A 22 g toy quadcopter lands on four of these, one under each motor. Please design the foot. Measure heights from the ground. Above each foot the shell ends in a flat face, 3.6 mm across, which must sit 3.0 mm up. From it a round ABS spigot points down, 1.9 mm in diameter and 2.0 mm long, with its tip slightly chamfered. In the carrying case each foot drops into a well that is 4.2 mm across at its floor.

Standing load is only 0.05 N a foot, but the drone may fall 1.5 m onto a wooden floor and land on one foot, with about 0.3 J. The foot must not come off then. It should not slide on smooth tables either. The line fits it by hand and cannot wait for glue. We need 800,000 a year.

The foot has to cushion, grip the table and hold itself on a plain spigot, so I make it a cap of moulded TPE. Its bore is 1.7 mm on the 1.9 mm spigot. The rubber stretches by about 12% and clamps without glue; a rigid plastic would need a much finer fit or would split. A 0.3 mm lead-in at the mouth helps the thumb start it.

The cap is 3.0 mm high with a bore 2.0 mm deep, so it seats on the shell's face and leaves 1.0 mm of rubber under the spigot to soften an ordinary landing. It cannot absorb the 1.5 m fall: to stop 0.3 J within 1.0 mm takes 300 N on average, over 100 MPa on the spigot's 2.8 mm², and TPE bears about a tenth of that. The shell has to flex and take most of that blow. The fall pushes the cap onto its spigot, but drops from 1.5 m onto one foot must still show that it stays on and that the spigot does not cut through the sole. The outside is 3.4 mm at the rim, which gives a wall of 0.85 mm, and narrows to 3.2 mm below. A 0.9 mm radius round the sole guides it into the 4.2 mm well. The widest section is the rim, so the mould parts there and opens straight, with a simple core pin for the bore.

The part in build123d (millimetres):

```python
"""Foot. Rubber cap; it stands on z = 0."""

from build123d import *

SEAM = 14.4
PEG_Z = -11.4
FOOT_D = 3.4
SPIGOT_L = 2
FOOT_BORE = 1.7


def turned(profile, arc=360, rounds=()):
    """A solid about z from (r, z) corners, centred on +x; rounds lists (corner, radius)."""
    with BuildPart() as body:
        with BuildSketch(Plane.XZ.rotated((0, 0, -arc / 2))) as section:
            with BuildLine():
                Polyline(*profile, close=True)
            make_face()
            for corner, radius in rounds:
                fillet(section.vertices().sort_by_distance(profile[corner])[0], radius)
        revolve(axis=Axis.Z, revolution_arc=arc)
    return body.part


top, bore = SEAM + PEG_Z, FOOT_BORE / 2
with BuildPart() as foot:
    add(turned(((0, 0), (FOOT_D / 2 - 0.1, 0), (FOOT_D / 2, top), (bore + 0.2, top), (bore, top - 0.3), (bore, top - SPIGOT_L), (0, top - SPIGOT_L)), rounds=((1, 0.9),)))

result = foot.part
```
